A drone's rear arm is a channel, open below, with wires inside. Close it. Origin on the hinge axis, x outward, mm.

The arm is 9.8 wide with 1.0 walls. Its centreline is y = 6.5, and it ends in a round motor pod of 10 radius at x = 78, with a blunt nose 11 wide that reaches x = 91. The finished underside lies at z = 0 near the hinge and z = -3.7 beyond x = 26. Screw bosses with 1.1 pilots stand at x = 14, 48, 65.5 and 87.5 on the centreline, ending 2.1 above that underside. Screws are 1.4 x 4, with heads 2.7 across and 1.2 high, and must not stand proud.

At the hinge a 6.5 hub comes through, and a spring's nose of 2.25 radius drops into round notches in the root at 147° and 272.5°, centred 7.65 out. The root is 6.4 high and 5.7 in radius, or 6.2 between the notches. Its wall has a 1.2 wide wire gate at 210°, which must be shut.

An optional rotor guard hooks on below (74.2, 6.5 ± 5.6) and needs a 2.2 gap. Water must drain. 60,000 a year.

This cover completes the arm's box section, so it takes a stiff material, PA6-GF30, moulded with a 1.0 mm floor that steps down along the arm.

Each screw sits in a cup 4.8 mm across that rises to meet its boss. The head is sunk 1.2 mm, so the underside stays flush. Two pairs of lips, 0.12 mm clear of the arm's inner walls with their 0.6° draft, keep the long edges in line between screws.

At the hinge a 6.8 hole clears the hub, and two round bites clear the spring. A tongue 1.0 mm wide stands up into the wire gate and shuts it as the cover goes on, so the wires can be laid in sideways beforehand.

The guard hangs on two hooked pegs. A hook is an undercut, so a window above each lets the mould's steel come through the floor and form its top face, without a side core. Four slots of 2.2 x 1.2 mm drain the beam: a pair near the pod and a pair at x = 30, close to the foot of the floor's step. Landed, the drone stands 1.6° nose down, which tips this rear arm 0.8° toward the hinge. The pair near the pod is then at the high end, and alone it would leave water up to 0.5 mm deep at the foot of the step.

CAD program (build123d, mm):

```python
"""Left arm cover."""

from functools import cache
from math import acos, atan2, cos, hypot, radians, sin, tan
from build123d import *

RIB = 1.0
DRAFT = 1.0
FINE_DRAFT = 0.6  # ribs, bosses and bores
PLAY = 0.1
FAR = 200
LOW = (Align.CENTER, Align.CENTER, Align.MIN)
SIDES = (1, -1)
SMALL_CLEAR = 1.6
SMALL_HEAD = 3.0
SPLAY = 31
FRONT_FOLD = 122
ARM_LENGTH, ARM_OFFSET, ARM_WIDTH = 78, 6.5, 9.8
EYE_R, KNEE_X = 5.7, 10
NECK_TOP = 6.4
BEAM_BOTTOM = -3.7
LOW_RAMP = (21.5, 26)
RAMP_SKEW = 0.42
ARM_WALL = 1.0
POD_R = 9.9
BUMPER_REACH = 13
BUMPER_WIDTH = 11
MOTOR_AT = (ARM_LENGTH, ARM_OFFSET)
HUB_D = 6.5
WIRE_EXIT = 210
WIRE_GATE = 1.2
CAM_R, NOTCH_R, NOTCH_DEPTH = 6.2, 2.35, 0.9  # the detent's cam, between its two notches
COVER_SCREWS = [(14, ARM_OFFSET, 0), (48, ARM_OFFSET, BEAM_BOTTOM), (65.5, ARM_OFFSET, BEAM_BOTTOM), (ARM_LENGTH + 9.5, ARM_OFFSET, BEAM_BOTTOM)]
CUP_DEPTH, CUP_TOP, CUP_D = 1.2, 2.1, 4.8
LEG_ROOT, LEG_R, LEG_TAPER, LEG_X, LEG_LENGTH = (8.9, 11.4), 3.9, 4.1, 3.45, 30.2
PEG_AT, PEG_SIZE, PEG_HOOK = (-3.8, 5.6), (2.2, 1.7, 3.2), 1.2  # hooks for a rotor guard, each under a window
DRAIN_AT, DRAIN_SIZE = [(62.2, 2.6), (30, 2.6)], (2.2, 1.2)  # a pair near the pod, and one by the floor's step, where water gathers after landing
NOTCH_ANGLES = (180 - SPLAY - 2, 180 - SPLAY + FRONT_FOLD + 1.5)  # just past the stops, so that the leaf holds the arm against them


def tangent(start, r, way):
    """The ends of the straight line from start to a circle about the origin, touching it anticlockwise (way = 1) or clockwise of start."""
    angle = atan2(start[1], start[0]) + way * acos(r / hypot(*start))
    return start, (r * cos(angle), r * sin(angle))


def post(at, d, z0, z1, draft=FINE_DRAFT):
    """A boss or core pin: d across at z1, its free end, and thicker toward z0. A low one needs no draft."""
    height, foot = abs(z1 - z0), Plane((at[0], at[1], z0), z_dir=(0, 0, z1 - z0))
    if not draft or height < 3:
        return Solid.make_cylinder(d / 2, height, foot)
    return Solid.make_cone(d / 2 + height * tan(radians(draft)), d / 2, height, foot)


def pin(at, d, z0, z1):
    """A plain pin for a small screw's hole."""
    return post(at, d, z0, z1, 0)


def rib(x0, x1, y0, y1, z0, z1, draft=FINE_DRAFT):
    """A rib or pad with these sizes at z1, its free end, and thicker toward z0."""
    grow = abs(z1 - z0) * tan(radians(draft))
    (x0, x1), (y0, y1) = sorted((x0, x1)), sorted((y0, y1))
    rims = [Wire.make_polygon([(x0 - g, y0 - g, z), (x1 + g, y0 - g, z), (x1 + g, y1 + g, z), (x0 - g, y1 + g, z)]) for g, z in ((grow, z0), (0, z1))]
    with BuildPart() as pad:
        loft([Face(rim) for rim in rims], ruled=True)
    return pad.part


def drafted(outline, z0, z1, draft=DRAFT):
    """An outline (x, y) at z0, narrowing toward z1."""
    with BuildPart() as pad:
        with BuildSketch(Plane.XY.offset(z0)):
            Polygon(*outline, align=None)
        face = pad.pending_faces[0]
        extrude(face if face.normal_at().Z * (z1 - z0) > 0 else -face, amount=abs(z1 - z0), taper=draft)
    return pad.part


def brick(x0, x1, y0, y1, z0, z1):
    return Solid.make_box(abs(x1 - x0), abs(y1 - y0), abs(z1 - z0), Plane((min(x0, x1), min(y0, y1), min(z0, z1))))


@cache
def arm_plan(inset=0.0):
    """Eye, knee and beam seen from above."""
    half = ARM_WIDTH / 2
    with BuildSketch() as plan:
        with BuildLine():
            outer, inner = tangent((KNEE_X - 4, ARM_OFFSET + half), EYE_R, 1), tangent((KNEE_X, ARM_OFFSET - half), EYE_R, -1)
            Polyline(*inner[::-1], (ARM_LENGTH, ARM_OFFSET - half), (ARM_LENGTH, ARM_OFFSET + half), *outer)
            ThreePointArc(outer[1], (-EYE_R, 0), inner[1])
        make_face()
        fillet([v for v in plan.vertices() if KNEE_X - 5 < v.X < KNEE_X + 1 and v.Y > 0], 7)
        if inset:
            offset(amount=-inset)
    return plan.sketch


@cache
def bumper_plan(inset=0.0):
    """The pod with its blunt nose, seen from above."""
    with BuildSketch() as plan:
        with BuildLine():
            r = POD_R + 0.15
            left, right = (tangent((BUMPER_REACH - 1, side * BUMPER_WIDTH / 2), r, side) for side in SIDES)
            Line(*left)
            ThreePointArc(left[1], (-r, 0), right[1])
            Line(*right[::-1])
            ThreePointArc(right[0], (BUMPER_REACH, 0), left[0])
        make_face()
        fillet([v for v in plan.vertices() if v.X > BUMPER_REACH - 2], 3.5)
        if inset:
            offset(amount=-inset)
    return Pos(MOTOR_AT) * plan.sketch


def over_ramp(neck_z, beam_z, ramp, shift=0.0):
    """All that lies above a face which steps from the neck's height to the beam's on a skewed ramp."""
    with BuildPart() as space:
        with BuildSketch(Plane.XZ.offset(-ARM_OFFSET)):
            Polygon((-60, neck_z), (ramp[0] + shift, neck_z), (ramp[1] + shift, beam_z), (FAR, beam_z), (FAR, 80), (-60, 80), align=None)
        extrude(amount=60, dir=Vector(-RAMP_SKEW, 1, 0).normalized(), both=True)
    return space.part


@cache
def over_arm_seam():
    return over_ramp(ARM_WALL, BEAM_BOTTOM + ARM_WALL, LOW_RAMP, 0.4)


def on_pod(x, y):
    return (ARM_LENGTH + x, ARM_OFFSET + y)


def polar(r, angle):
    return (r * cos(radians(angle)), r * sin(radians(angle)))


def detent_cam(z0, z1, inset=0.0):
    """The raised part of the eye's rim, on which the leaf rides from one notch to the other."""
    middle = sum(NOTCH_ANGLES) / 2
    sector = drafted([(0, 0), polar(20, NOTCH_ANGLES[0]), polar(20, middle), polar(20, NOTCH_ANGLES[1])], z0 - 1, z1 + 1, 0)
    return (post((0, 0), 2 * (CAM_R - inset) - 0.06, z0, z1) - pin((0, 0), 2 * EYE_R - 1, z0 - 1, z1 + 1)) & sector


def notch_places():
    return [polar(CAM_R - NOTCH_DEPTH + NOTCH_R, angle) for angle in NOTCH_ANGLES]


def wire_gate(half, r0, r1, z0, z1):
    return Rot(0, 0, WIRE_EXIT) * rib(r0, r1, -half, half, z0, z1)


def leg(wall=0.0):
    """The tapered front leg; with wall, its hollow."""
    with BuildPart() as body:
        root = ARM_WALL + 0.1 if wall else 0.3
        with BuildSketch(Plane((*on_pod(LEG_X, 0), BEAM_BOTTOM - root))):
            RectangleRounded(LEG_ROOT[0] - 2 * wall, LEG_ROOT[1] - 2 * wall, LEG_R - wall)
        extrude(amount=LEG_LENGTH + root - wall, taper=LEG_TAPER)
        mirror(about=Plane.XY.offset(BEAM_BOTTOM), mode=Mode.REPLACE)
        if not wall:
            chamfer(body.edges().group_by(Axis.Z)[0], 0.4)
    return body.part


def hook_windows():
    """The steel that forms the top of each guard hook comes through the cover."""
    x = ARM_LENGTH + PEG_AT[0] - PEG_SIZE[0] / 2
    return [rib(x - PEG_HOOK - PLAY, x, y - PEG_SIZE[1] / 2 - PLAY, y + PEG_SIZE[1] / 2 + PLAY, BEAM_BOTTOM + ARM_WALL + 0.2, BEAM_BOTTOM - PEG_SIZE[2] + RIB)
            for y in (ARM_OFFSET + PEG_AT[1], ARM_OFFSET - PEG_AT[1])]


@cache
def undercover(with_leg):
    with BuildPart() as cover:
        with BuildSketch(Plane.XY.offset(BEAM_BOTTOM)):
            add(arm_plan(0.08))
            add(bumper_plan(0.02))
        extrude(amount=NECK_TOP)
        add(over_ramp(0, BEAM_BOTTOM, LOW_RAMP), mode=Mode.INTERSECT)
        add(over_arm_seam(), mode=Mode.SUBTRACT)
        add([detent_cam(0, ARM_WALL, 0.02), wire_gate(WIRE_GATE / 2 - PLAY, EYE_R - 0.85, CAM_R - 0.15, 0.5, NECK_TOP - 0.2)])
        if with_leg:
            add(leg())
            add(leg(ARM_WALL), mode=Mode.SUBTRACT)
        for x, y, z in COVER_SCREWS:
            add(post((x, y), CUP_D, z + 0.5, z + CUP_TOP))
            add(post((x, y), SMALL_HEAD, z - 0.05, z + CUP_DEPTH), mode=Mode.SUBTRACT)
            with Locations((x, y, z)):
                Cylinder(SMALL_CLEAR / 2, CUP_TOP + 1, align=LOW, mode=Mode.SUBTRACT)
        for side in SIDES:
            x, y = on_pod(PEG_AT[0], side * PEG_AT[1])
            add(rib(x - PEG_SIZE[0] / 2, x + PEG_SIZE[0] / 2, y - PEG_SIZE[1] / 2, y + PEG_SIZE[1] / 2, BEAM_BOTTOM + 0.5, BEAM_BOTTOM - PEG_SIZE[2], 2))
            add(brick(x - PEG_SIZE[0] / 2 - PEG_HOOK, x, y - PEG_SIZE[1] / 2, y + PEG_SIZE[1] / 2, BEAM_BOTTOM - PEG_SIZE[2], BEAM_BOTTOM - PEG_SIZE[2] + RIB))
            with Locations(*[(x, ARM_OFFSET + side * y, BEAM_BOTTOM) for x, y in DRAIN_AT]):
                Box(*DRAIN_SIZE, 2 * ARM_WALL + PLAY, mode=Mode.SUBTRACT)
            # lips that locate the cover between the beam's walls
            y = ARM_OFFSET + side * (ARM_WIDTH / 2 - ARM_WALL - 0.15)
            add(rib(32, 43, y, y - side * RIB, BEAM_BOTTOM + 0.5, BEAM_BOTTOM + CUP_TOP))
            add(rib(52, 60, y, y - side * RIB, BEAM_BOTTOM + 0.5, BEAM_BOTTOM + CUP_TOP))
        Cylinder(HUB_D / 2 + 1.5 * PLAY, 4, mode=Mode.SUBTRACT)
        add(hook_windows(), mode=Mode.SUBTRACT)
        with Locations(*notch_places()):
            Cylinder(NOTCH_R, 4, mode=Mode.SUBTRACT)
    return cover.part


result = undercover(False)
```
